- Closes the right side of a robot's console and fastens it to the body.
- Datum: foot of the console's front, at its outer side; y runs back, z up.
- Console skin: 1.5 mm sheet, outside corners at (0, 0), (135, 446), (325, 660), (440, 660), (440, 294.5), with bends of 25 mm outside radius. The plate is welded inside it.
- Body: front wall at y = 170, roof at z = 294.5, joined by a 50 mm radius.
- M6 screws come from inside the body, 17 mm in from the console's side: through the roof at y = 250 and 400, through the wall at z = 49.5 and 209.5.
- A tub for the main switch and a release handle, 208 × 66 mm inside with round ends, lies level, centred at (314, 369.5).
- The handle takes about 1 N m.
- Humid. 50 a year.

The outline follows the inside of the skin, so the skin covers the plate's edge and the weld can be ground flush. At the bottom the plate steps over the body with the same 50 mm radius.

Fixing screws should not show, and the body offers them from inside. So I bend two flanges inward from the same sheet, each 30 mm wide. One lies on the roof, 180 mm long, and one on the front wall, 190 mm long. Each has two 8.7 mm holes for clinched M6 nuts, which stay put when the console is lowered blind. Relief cuts at the flange ends keep the bends from tearing.

The tub's opening is a plain 208 × 66 slot, and the tub is welded behind it. At 1.5 mm the steel matches the skin for welding and easily carries the handle's 1 N m.

The part in CadQuery (millimetres):

```python
"""Right console side. The origin is at the foot of the console's front, but midway across the console: the plate's outer face lies at x = 275."""

import math
import cadquery as cq

DOWN = (0, 0, -1)
LEFT = (-1, 0, 0)
RIGHT = (1, 0, 0)
BACK = (0, 1, 0)
CLINCH_HOLE = {4: 5.4, 5: 6.4, 6: 8.7}
SKIN = 1.5
EDGE_BREAK = 0.3  # large sheets that hands or cables meet have their cut edges brushed off; holes that take a nut, screw or fitting stay square
RAIL_Z = 200
DECK_Z = RAIL_Z + 260
SEAM = 0.5
HOOD_L = 960
HOOD_R = 50
HOOD_Z = RAIL_Z + 555
CONSOLE_W, CONSOLE_Y, CONSOLE_R = 550, -650, 25
CREASE, RIDGE, CONSOLE_DEPTH = (135, 446), (325, 660), 440
CONSOLE_Z = DECK_Z + SEAM
STEP = (-HOOD_L / 2 - CONSOLE_Y, HOOD_Z - CONSOLE_Z)  # the corner of the hood that the console sits over
RECESS = (208, 66)
SIDE_RECESS_AT = (-336, 830)
FIX_X, FIX_YS, FIX_ZS, FIX_LIP = 258, (-400, -250), (510, 670), 30  # console to hood


def inner_corners(points, t):
    """Corners on the inside of a bent sheet whose outer face runs through points, with the metal to their left."""
    line = [cq.Vector(*p) for p in points]
    ways = [(b - a).normalized() for a, b in zip(line, line[1:])]
    normals = [cq.Vector(-w.y, w.x, 0) for w in ways]
    corners = [p + (a + b) * (t / (1 + a.dot(b))) for p, a, b in zip(line[1:], normals, normals[1:])]
    return [(c.x, c.y) for c in corners]


def flange(body, corner, outward, rise, span, height, t):
    """Adds a flange with its bend reliefs to body; corner is the middle of its outside corner."""
    plane = cq.Plane(corner, outward, cq.Vector(*outward).cross(cq.Vector(*rise)))
    relief = cq.Workplane(plane).moveTo(-1.5 * t, t / 2).rect(3 * t, t).extrude(span / 2 + t, both=True)
    bend = (
        cq.Workplane(plane)
        .moveTo(-4 * t, 0)
        .lineTo(-2 * t, 0)
        .tangentArcPoint((0, 2 * t), relative=False)
        .lineTo(0, height)
        .lineTo(-t, height)
        .lineTo(-t, 2 * t)
        .tangentArcPoint((-2 * t, t), relative=False)
        .lineTo(-4 * t, t)
        .close()
        .extrude(span / 2, both=True)
    )
    return body.cut(relief).union(bend)


def break_edges(sheet, t, size):
    """Breaks the cut edges on both faces of the sheet."""
    cut = [f for f in sheet.faces().vals() if 2 * f.Area() < t * sum(e.Length() for e in f.Edges())]
    around = [e for f in cut for e in f.Edges()]
    # an edge between two cut faces only crosses the thickness
    edges = [e for e in sheet.edges().vals() if sum(e.isSame(other) for other in around) == 1]
    return sheet.newObject(edges).chamfer(size)


CONSOLE_LINE = [(CONSOLE_DEPTH, STEP[1]), (CONSOLE_DEPTH, RIDGE[1]), RIDGE, CREASE, (0, 0)]
CONSOLE_SIDE = cq.Plane((CONSOLE_W / 2, SIDE_RECESS_AT[0] - CONSOLE_Y, SIDE_RECESS_AT[1] - CONSOLE_Z), BACK, RIGHT)

# Fits inside the shell, steps over the hood and has two flanges that the hood's screws go into.
x, (wall, top) = CONSOLE_W / 2, STEP
foot = SKIN * math.hypot(*CREASE) / CREASE[1]
outline = [(CONSOLE_DEPTH - SKIN, top), *inner_corners(CONSOLE_LINE, SKIN), (foot, 0), (wall, 0), STEP]

side = (
    cq.Workplane("YZ", origin=(x, 0, 0))
    .polyline(outline)
    .close()
    .extrude(-SKIN)
    .edges("|X")
    .filter(lambda e: e.Center().z > top + SKIN)
    .fillet(CONSOLE_R - SKIN)
    .edges("|X")
    .edges(cq.selectors.NearestToPointSelector((x - SKIN / 2, wall, top)))
    .fillet(HOOD_R)
)
side = flange(side, (x, sum(FIX_YS) / 2 - CONSOLE_Y, top), DOWN, LEFT, FIX_YS[1] - FIX_YS[0] + 30, FIX_LIP, SKIN)
side = flange(side, (x, wall, sum(FIX_ZS) / 2 - CONSOLE_Z), BACK, LEFT, FIX_ZS[1] - FIX_ZS[0] + 30, FIX_LIP, SKIN)
side = side.cut(cq.Workplane(CONSOLE_SIDE).slot2D(*RECESS).extrude(-SKIN))
side = break_edges(side, SKIN, EDGE_BREAK)

top_holes = (
    cq.Workplane("XY", origin=(0, 0, top))
    .pushPoints([(FIX_X, y - CONSOLE_Y) for y in FIX_YS])
    .circle(CLINCH_HOLE[6] / 2)
    .extrude(SKIN)
)
wall_holes = (
    cq.Workplane("XZ", origin=(0, wall, 0))
    .pushPoints([(FIX_X, z - CONSOLE_Z) for z in FIX_ZS])
    .circle(CLINCH_HOLE[6] / 2)
    .extrude(SKIN)
)

result = side.cut(top_holes).cut(wall_holes)
```
